The idle end of a vacuum robot's brush roller needs a bearing journal. The roller is a tube with a 16.6 mm bore, 5 mm deep at that size, and ridges that reach out to radius 12.5. Measured outward from the tube's end, a square end cap begins at 7.3 mm. It holds a bronze bush of 6 mm bore from 7.4 to 11.4, and behind that a hollow 7.3 mm across and 2.1 deep. The roller turns at 1,200 rpm, with up to 12 N sideways when something jams. The cap must stay on when the roller is taken out, yet pull off by hand so that wound hair can be cleared. Yearly need: 50,000.

The cap has to hold without a screw, so the journal itself is the snap. It is 5.85 across, and slit 2 wide into two prongs. Behind the bush these carry a bead 6.3 across. Each prong closes by about 0.2 to let the bush over, since the corners of its bead are the last to clear the bore, and a firm pull takes it off again. The bead stands only on the middle of each prong; at their edges it would still catch when they close. PA6 is springy enough for this and runs well in bronze.

A shoulder at 7 mm keeps the turning part 0.3 from the cap. At the roller's end a flange of radius 12.5 covers the ridges, and a ring 3 deep is bonded into the bore. The piece is hollow throughout, which keeps its walls thin in the mould and lets the prongs bend.

CAD program (CadQuery, mm):

```python
"""Roller plug. z = 0 at the roller's end, in which it is bonded, and outward is -z; its journal runs in the cap's bush, and a bead on its slit end keeps the cap on."""

import cadquery as cq

DRAFT = 0.7
BOND = 0.1
BUSH = (6, 9, 4)
RUN = 0.15
ROLLER_Y = (-73.7, 78.5)
TUBE_R = 10
RIDGE = (9.9, 12.5)
FRAME_Y = (-76, 89.8)
BEAD_R, BEAD_L, BEAD_W, JOURNAL_SLIT = 3.16, 1.8, 3.6, 2  # the journal's end snaps through the cap's bush
FAR = 200

CHAMBER_END = FRAME_Y[1] - 2.1
CAP_Y = CHAMBER_END - 1.9
BORE_R = TUBE_R - 1.7
JOURNAL_R, PLUG_SHOULDER = (BUSH[0] - RUN) / 2, ROLLER_Y[1] + 0.3 - CAP_Y
BEAD_Z = PLUG_SHOULDER - BUSH[2] - 0.5
PLUG_BORE = [(JOURNAL_R - 0.95, BEAD_Z - BEAD_L + 0.2), (JOURNAL_R - 0.9, PLUG_SHOULDER), (2.5, 0.2)]

seat, flange, tip = BORE_R - BOND / 2, 1.5, PLUG_BORE[0][1]

body = (
    cq.Workplane("XZ")
    .polyline([
        (seat - 1.6, 3), (seat - 0.3, 3), (seat, 2.6), (seat, 0),
        (RIDGE[1], 0), (RIDGE[1], -flange), (4.3, -flange),
        (4.2, PLUG_SHOULDER), (JOURNAL_R, PLUG_SHOULDER), (JOURNAL_R, BEAD_Z),
        (BEAD_R, BEAD_Z - 0.3), (BEAD_R, BEAD_Z - 0.6), (JOURNAL_R - 0.1, tip),
        *PLUG_BORE, (seat - 1.6, 0.2),
    ])
    .close()
    .revolve(360, (0, 0, 0), (0, 1, 0))
)

slit = (
    cq.Workplane("XY", origin=(0, 0, tip - 1))
    .rect(JOURNAL_SLIT, 2 * BEAD_R + 1)
    .extrude(PLUG_SHOULDER - (tip - 1), taper=DRAFT)
)

# The bead stands only on the middle of each prong, so that it passes the bush when they close
bead_sides = (
    cq.Workplane("XY", origin=(0, 0, tip))
    .circle(BEAD_R + 1)
    .circle(JOURNAL_R)
    .extrude(BEAD_Z - tip)
    .cut(cq.Workplane("XY", origin=(0, 0, tip)).box(FAR, BEAD_W, FAR))
)

result = body.cut(slit).cut(bead_sides)
```
